Four of these legs keep an unanchored robot pedestal from tipping; that makes 600 a year. Distances run outward from the pedestal's axis.

The leg lies flat under an 8 mm steel floor plate that ends at 275 mm, and hangs from it by two M10 bolts at 124 and 192 mm. A column stands on the plate, its wall between 87.5 and 92.5 mm out, and the leg should support that wall from below. At 418 mm an M10 levelling stud passes through vertically, with a nut above and below; its pad is 65 mm across. Bolts and stud are tightened fully, and each brings a spacer sleeve of 15 mm outside diameter, cut to suit.

In the worst case this one foot takes 755 N upward. Nothing may reach beyond 500 mm. The leg's end is at ankle height for people who walk past.

Leg and plate bend together, and the weakest place is the inner bolt hole: 755 × 0.294 = 222 N m. The plate takes nearly half. Square tube, 25 × 25 × 2 mm, keeps about 620 mm³ there, so 120 N m make some 190 MPa; S235 yields at 235. It is stock, and only needs sawing and drilling.

It starts at 40 mm, well inside the column's wall, and ends at 448 mm. The pad reaches 450.5, so the tube adds nothing to the floor space.

A hollow tube would collapse under a tight M10. At each of the three places the upper wall therefore has an 11 mm hole for the thread, and the lower wall one of 15.5 mm. The sleeve goes in from below and stands on the upper wall, so the bolt clamps solid steel.

Both ends are chamfered 0.5 mm against cut ankles, and the leg is painted.

The model, in CadQuery:

```python
"""Side outrigger."""

import cadquery as cq

EDGE_BREAK = 0.5
TUBE_W, TUBE_WALL = 25, 2
SIDE_LEG = dict(start=40, end=448, bolts=(124, 192), stud=418)
SLEEVE_HOLE = 15.5
CLEAR = {2.5: 2.9, 3: 3.4, 4: 4.5, 5: 5.5, 6: 6.6, 8: 9, 10: 11}
leg = SIDE_LEG

length = leg["end"] - leg["start"]
holes = [(x, 0) for x in (*leg["bolts"], leg["stud"])]

bore = (
    cq.Workplane("YZ", origin=(leg["start"], 0, 0))
    .rect(TUBE_W - 2 * TUBE_WALL, TUBE_W - 2 * TUBE_WALL)
    .extrude(length)
    .edges("|X")
    .fillet(1)
)

tube = (
    cq.Workplane("YZ", origin=(leg["start"], 0, 0))
    .rect(TUBE_W, TUBE_W)
    .extrude(length)
    .edges("|X")
    .fillet(TUBE_WALL + 1)
    .cut(bore)
    .faces("<X or >X")
    .edges()
    .chamfer(EDGE_BREAK)
)

# clearance holes in the top wall, sleeve holes in the bottom wall
tube = tube.cut(cq.Workplane("XY").pushPoints(holes).circle(CLEAR[10] / 2).extrude(TUBE_W))
tube = tube.cut(cq.Workplane("XY").pushPoints(holes).circle(SLEEVE_HOLE / 2).extrude(-TUBE_W))

result = tube
```
